Design the oil-filled housing round a bevel gear in the middle of a dredge auger. Datum: the auger axis and the housing's mid-plane.

- The gear on this axis is 131.6 mm across.
- End covers close both sides at 52 mm. Each has a 134 mm O-ring spigot, a 164 mm flange and five M6 screws on a 149 mm circle, and carries the shaft bearings.
- A neck with the pinion comes down from above onto a face 94 mm up. It has a 75 mm O-ring spigot, four M8 tie bolts on a 112 mm circle and two 4 mm dowels on an 85 mm circle.
- A zinc anode, 70 mm across, bolts on in front with one M8 screw, on bare metal.
- Oil must drain at the bottom.

A jam puts 300 N m between auger and neck. Slurry flows round the outside. We build 40 a year.

A ring with two pads would mean milling away most of an 8.6 kg aluminium block. Sand casting in A356 gives the shape directly, and 40 a year will carry a simple pattern. The outside has 1.5° of draft from the mid-plane, and the machined faces and bore carry about 3 mm of stock.

The bore is 134 mm, 1.2 mm clear of the gear all round, and the ring's outside is 167 mm at most. That leaves 14 mm of wall at the end faces for the M6 threads. Every spigot bore starts with a 20° lead-in, so the O-rings aren't cut.

The neck's pad is 95 mm wide at the end faces and 98 mm at the mid-plane, faced at 94 mm. A 300 N m jam is 5.6 kN at the gear's teeth, on a mean radius of 53 mm. The shaft bearings pass that force to the ring at the height of the axis, 94 mm below the neck's face. The tie bolts are 79 mm apart and take about 3.3 kN each, which M8 threads 16 mm deep hold in aluminium. The anode's pad is faced 90 mm in front. An M12 × 1.5 drain is at the bottom. The seats stay free of paint.

CAD program (CadQuery, mm):

```python
"""Gear drum. z runs along the auger axis from the mid-plane, y up to the neck, x to the rear."""

import math
import cadquery as cq

PITCH = {3: 0.5, 5: 0.8, 6: 1, 8: 1.25, 10: 1.5, 12: 1.75}
FINE12 = (12, 1.5)
RING_LEAD, RING_LEAD_ANGLE = 2.5, 20  # ISO 3601-2 lead-in of each bore that an O-ring enters
TIE_THREAD = (8, 16)
COVER_THREAD = (6, 14)
ANODE_THREAD = (8, 14)
PLUG_FACE = (22, 2)
DRUM_D, DRUM_BORE, DRUM_HALF, DRUM_CIRCLE, DRUM_BOLTS = 167, 134, 52, 149, 5
DRUM_PAD = (47, 94)
DRUM_STOCK = 3
ANODE_PAD = (20, 90)  # half width and height
NECK_SPIGOT = 75
DRUM_DOWEL = (4, 12)
DOWEL_CIRCLE = 85
DOWEL_FIT = 0.02
FLANGE_CIRCLE = 112
DRAFT = 1.5


def sin(a): return math.sin(math.radians(a))


def cos(a): return math.cos(math.radians(a))


def tan(a): return math.tan(math.radians(a))


def polar(r, a): return r * cos(a), r * sin(a)


def circle_of(d, count, first=0): return [polar(d / 2, first + 360 * k / count) for k in range(count)]


DRUM_HOLES = circle_of(DRUM_CIRCLE, DRUM_BOLTS, 270)
TIE_HOLES = circle_of(FLANGE_CIRCLE, 4, 45)
DOWEL_HOLES = circle_of(DOWEL_CIRCLE, 2)


def lead_in(d, face, out=1):
    """Corners of the cone that eases an O-ring into a bore d, from its face inward."""
    return [(d / 2 + RING_LEAD * tan(RING_LEAD_ANGLE), face), (d / 2, face - out * RING_LEAD)]


def turned(plane, points):
    """A turned piece from radius and height, round the plane's y axis."""
    return plane.polyline(points).close().revolve(360, (0, 0, 0), (0, 1, 0))


def ring_bore(plane, d, depth):
    """A bore for a spigot with an O-ring."""
    return turned(plane, [(0, 0), *lead_in(d, 0), (d / 2, -depth), (0, -depth)])


def drilled(part, plane, d, depth, points=((0, 0),)):
    return part.copyWorkplane(plane).pushPoints(points).hole(d, depth)


def tapped(part, plane, d, depth, points=((0, 0),)):
    """A blind thread, with the core drilled three pitches further."""
    part = drilled(part, plane, d, depth, points)
    return drilled(part, plane, round(d - PITCH[d], 1), depth + 3 * PITCH[d], points)


def drum_casting():
    """A ring drawn out to pads for the neck and an anode; stock lies on the pads, the faces and the bore."""
    r, corner = DRUM_D / 2, (DRUM_PAD[0], DRUM_PAD[1] + DRUM_STOCK + 1)
    side = [polar(r, math.degrees(math.atan2(*corner[::-1]) - math.acos(r / math.hypot(*corner)))), corner]
    front = [polar(r - 2, 152), (-ANODE_PAD[1] - DRUM_STOCK, ANODE_PAD[0])]
    section = (
        cq.Sketch()
        .circle(r)
        .polygon([*side, *[(-x, y) for x, y in side[::-1]], side[0]])
        .polygon([*front, *[(x, -y) for x, y in front[::-1]], front[0]])
        .clean()
    )
    core = cq.Solid.makeCone(DRUM_BORE / 2 - DRUM_STOCK - 1, DRUM_BORE / 2 - DRUM_STOCK + 0.5, DRUM_HALF + DRUM_STOCK)
    return (
        cq.Workplane("XY")
        .placeSketch(section)
        .extrude(DRUM_HALF + DRUM_STOCK, taper=DRAFT)
        .cut(core)
        .mirror("XY", union=True)
    )


pad = DRUM_PAD[1]
ring = turned(
    cq.Workplane("XZ"),
    [*lead_in(DRUM_BORE, -DRUM_HALF, -1)[::-1], (DRUM_D, -DRUM_HALF), (DRUM_D, DRUM_HALF), *lead_in(DRUM_BORE, DRUM_HALF)],
)
pad_faces = (
    cq.Workplane("XY")
    .box(2 * DRUM_D, 2 * DRUM_D, 2 * DRUM_D, centered=(False, False, True))
    .translate((-ANODE_PAD[1], pad - 2 * DRUM_D, 0))
)
drum = drum_casting().intersect(ring).intersect(pad_faces)

for side, z in (("front", DRUM_HALF), ("back", -DRUM_HALF)):
    drum = tapped(drum, cq.Workplane(side, origin=(0, 0, z)), *COVER_THREAD, DRUM_HOLES)

drum = drum.cut(ring_bore(cq.Workplane("XY", origin=(0, pad, 0)), NECK_SPIGOT, pad))
neck = cq.Workplane("ZX", origin=(0, pad, 0))
drum = tapped(drum, neck, *TIE_THREAD, TIE_HOLES)
drum = drilled(drum, neck, DRUM_DOWEL[0] - DOWEL_FIT, DRUM_DOWEL[1] / 2, DOWEL_HOLES)
drum = drilled(drum, neck, DRUM_DOWEL[0] - 0.2, DRUM_DOWEL[1] / 2 + 2, DOWEL_HOLES)

drain = cq.Workplane("XZ", origin=(0, -DRUM_D / 2, 0))  # drain plug
drum = drilled(drum, drain, *PLUG_FACE)
drum = drilled(drum, drain, FINE12[0], DRUM_D / 2)

drum = tapped(drum, cq.Workplane("ZY", origin=(-ANODE_PAD[1], 0, 0)), *ANODE_THREAD)

result = drum
```
